- Purpose: the top end of a crane leg, where the leg is joined to the girder on site and can be taken off again.
- Datum: the middle of the leg's head.
- Below: the leg, a welded box 1,200 mm wide and 2,800 mm long outside, with 12 mm walls. The outer faces of its two end walls stand 14 mm inside the ends of the long walls.
- Above: a flat plate under the girder, which will copy this part's outline and joint pattern.
- A person and cables pass through the joint: at least 560 mm clear in the middle.
- Load: about 700 kN down, and up to 1,500 kN·m bending along the 2,800 mm side.
- The joint is tightened from outside the leg, outdoors, at 20 m height.
- Needed: 60 a year.

The joint has to be tightened from outside, so the flange stands out 110 mm all round the leg: 1,420 × 3,020 mm, cut from 40 mm S355 plate.

Forty holes of 33 mm for M30 bolts lie halfway across that rim, 55 mm from the leg's long walls, 69 mm from its end walls, and 200 mm apart. Under 1,500 kN·m the outermost bolt sees 1,500 kN·m × 1.455 m / 43.6 m² = 50 kN, before the girder's load takes some off. That is far below an M30's preload in grade 10.9. The same pull, at the leg's end wall, bends a 200 mm strip of the rim by 50 kN × 69 mm, or 65 MPa.

The opening is 1,000 × 2,600 mm with 200 mm corner radii. It passes a person and the cables, and leaves 100 mm of plate inside the outer faces of the leg's long walls, and 86 mm inside those of its end walls, for the welds. The outer corners are rounded to 60 mm.

CAD program (build123d, mm):

```python
"""Far head flange."""

from build123d import *

def row(count, pitch, middle=0):
    return [middle + (k - (count - 1) / 2) * pitch for k in range(count)]


SLAB = 40
CLEAR = {10: 11, 12: 13.5, 16: 17.5, 20: 22, 24: 26, 30: 33}  # clearance holes
GIRDER_W = 1200
FLANGE_RIM, FLANGE_PITCH = 110, 200  # a joint flange stands out this far, with M30 bolts halfway, about this far apart
FAR_HEAD = (-1400, 1400)


def holes(diameter, points, plane=Plane.XY, depth=2000):
    with Locations(*[plane.location * Pos(x, y) for x, y in points]):
        Cylinder(diameter / 2, 2 * depth, mode=Mode.SUBTRACT)


def window(width, height, radius, x=0, y=0):
    with BuildSketch() as opening:
        with Locations((x, y)):
            RectangleRounded(width, height, radius)
    extrude(opening.sketch, amount=SLAB, both=True, mode=Mode.SUBTRACT)


def flange_bolts(width, depth):
    """Bolts round a leg's end of this size."""
    across, down = round(width / FLANGE_PITCH), round(depth / FLANGE_PITCH)
    return [(x, y) for x in row(across, width / across) for y in row(2, depth + FLANGE_RIM)] + [(x, y) for x in row(2, width + FLANGE_RIM) for y in row(down, depth / down)]


width = GIRDER_W
depth = FAR_HEAD[1] - FAR_HEAD[0]
tapped = False

with BuildPart() as plate:
    Box(width + 2 * FLANGE_RIM, depth + 2 * FLANGE_RIM, SLAB)
    fillet(plate.edges().filter_by(Axis.Z), 60)
    window(width - 200, depth - 200, 200)
    holes(30 if tapped else CLEAR[30], flange_bolts(width, depth))

result = plate.part
```
